In a motor's holding brake, a thin disc is clamped between plates. It must turn with the shaft, yet slide freely along it. This piece joins the two.

- Shaft: 25 across, from a shoulder at z = 0 to a retaining ring at z = 14. A key 6 x 6 x 12 stands in a keyway 3.5 deep.
- Disc: steel, 2 thick, working at z = 7.3 to 9.3. Its bore is cut to suit this piece. It comes on from the ring's side during assembly.
- The brake's armature, bore 45, surrounds the rear of the piece without turning.
- Torque: up to 20 N m, reversing, dry.
- 20,000 a year.

Twenty newton metres through a 2 mm disc needs many flanks. I use 16 straight-sided teeth on a 40 mm pitch circle. The force there is 20 / 0.020 = 1,000 N. Even if only a quarter of the teeth carry it, 2.8 mm of contact height gives about 45 MPa.

The tips lie on a 43.1 mm circle and run about 0.95 mm clear of the armature.

Teeth and keyway run straight along the axis, so one press stroke forms the hub before sintering, with no cutting of the spline. Only the bore is ground, to 25.03. The keyway lies under a tooth, and at least 3 mm of wall remains at its corners.

The hub is 14 long and fills the space from shoulder to ring. The teeth have a 1 mm lead-in at the rear, where the disc comes on.

CAD program (CadQuery, mm):

```python
"""Brake hub."""

from math import cos, radians, sin, tan
import cadquery as cq

DRAFT = 1.0
HUB_SEAT_D = 25
HUB_KEY_W = 6
SPLINE_TEETH = 16
SPLINE_MODULE = 2.5
SPLINE_ADDENDUM = 1.5
SPLINE_ANGLE = 20
HUB_L = 14
HUB_PLAY = 0.03
HUB_KEYWAY_PLAY = 0.06
HUB_KEYWAY_TOP = 15.3
HUB_KEYWAY_R = 0.25


def lean(height, angle=DRAFT):
    return height * tan(radians(angle))


def polar(radius, angle):
    return radius * cos(radians(angle)), radius * sin(radians(angle))


def turn(point, angle):
    x, y = polar(1, angle)
    return point[0] * x - point[1] * y, point[0] * y + point[1] * x


def spline_corners(play=0.0):
    """Straight-sided teeth; play is added on each flank, and twice over at tip and root."""
    pitch_r, flank = SPLINE_MODULE * SPLINE_TEETH / 2, lean(SPLINE_ADDENDUM, SPLINE_ANGLE)
    half = pitch_r * sin(radians(90 / SPLINE_TEETH)) + play - lean(2 * play, SPLINE_ANGLE)
    root, tip = pitch_r - SPLINE_ADDENDUM + 2 * play, pitch_r + SPLINE_ADDENDUM + 2 * play
    tooth = [(root, -half - flank), (tip, -half + flank), (tip, half - flank), (root, half + flank)]
    return [turn(corner, 360 / SPLINE_TEETH * k) for k in range(SPLINE_TEETH) for corner in tooth]


def brake_hub_bore(stock=0):
    keyway = (
        cq.Workplane("XY")
        .center(HUB_KEYWAY_TOP / 2, 0)
        .rect(HUB_KEYWAY_TOP, HUB_KEY_W + HUB_KEYWAY_PLAY)
        .extrude(HUB_L)
        .edges("|Z and >X")
        .fillet(HUB_KEYWAY_R)
    )
    return cq.Workplane("XY").circle((HUB_SEAT_D + HUB_PLAY) / 2 - stock).extrude(HUB_L).union(keyway)


stock = 0

tip = SPLINE_MODULE * SPLINE_TEETH / 2 + SPLINE_ADDENDUM
tip_chamfer = (
    cq.Workplane("XZ")
    .polyline([(tip - 2, HUB_L), (tip + 1, HUB_L), (tip + 1, HUB_L - 1), (tip - 0.3, HUB_L - 1)])
    .close()
    .revolve(360, (0, 0, 0), (0, 1, 0))
)
hub = (
    cq.Workplane("XY")
    .polyline(spline_corners())
    .close()
    .extrude(HUB_L)
    .cut(tip_chamfer)
    .cut(brake_hub_bore(stock))
)

result = hub
```
